- A quarter-turn lock in a lift-off cabinet cover needs something fixed to close behind. Four covers have two locks each: 8 per machine, 160 a year.
- Distances run from the lock's axis and inward from the cover's outer face.
- The frame member that borders the opening has its face 45 mm from the axis.
- The cover's frame ends 21.5 mm deep. The lock's cam turns with its front face 25.5 mm deep; it is 18 mm wide and reaches 35 mm from the axis. Unlocked, it lies a quarter turn away and must pass freely.
- Allow for a 300 N pull on the cover at each lock.
- Hands and cables pass through the opening when the cover is off. Indoors.
- The frame is powder coated after all welding, with what is welded to it.

The lock limits the thickness: between the cover's frame at 21.5 mm and the cam at 25.5 mm there are 4 mm, for steel and paint together. Powder coat adds about 0.1 mm to each face, so a 4 mm tab would be 0.2 mm too thick, and the cam would jam. The tab is therefore 3 mm thick; painted, it has about 0.8 mm of play.

- **Make:** a flat S235 tab, laser cut, tumbled to take off the sharp edges, and welded to the frame by its straight 50 mm edge. It needs no bend or hole.
- **Reach:** 25 mm from the frame, so it ends 20 mm from the lock's axis. The closed cam overlaps it by 35 − 20 = 15 mm. Turned away, the cam's edge is 9 mm from the axis and passes with 11 mm to spare.
- **Length:** 50 mm, against a cam 18 mm wide, allows for a cover that sits a little off.
- **Strength:** at 3 mm thick and with the pull at the free edge, 300 × 25 / (50 × 3² / 6) = 100 MPa at the weld, well under the steel's 235 MPa yield.
- **Corners:** the two free ones are rounded to 8 mm for passing hands.

The part in CadQuery (millimetres):

```python
"""Lock strike.

The origin is the middle of the welded edge, on the face toward the cover, 21.5 deep.
z points out of the cabinet; the lock's axis lies at x = -45.
"""

import cadquery as cq

STRIKE_L, STRIKE_W, STRIKE_T = 50, 25, 3  # the cam leaves 4 for steel and paint

result = (
    cq.Workplane("XY")
    .box(STRIKE_W, STRIKE_L, STRIKE_T, centered=(False, True, False))
    .translate((-STRIKE_W, 0, -STRIKE_T))
    .edges("|Z and <X")
    .fillet(8)
)
```
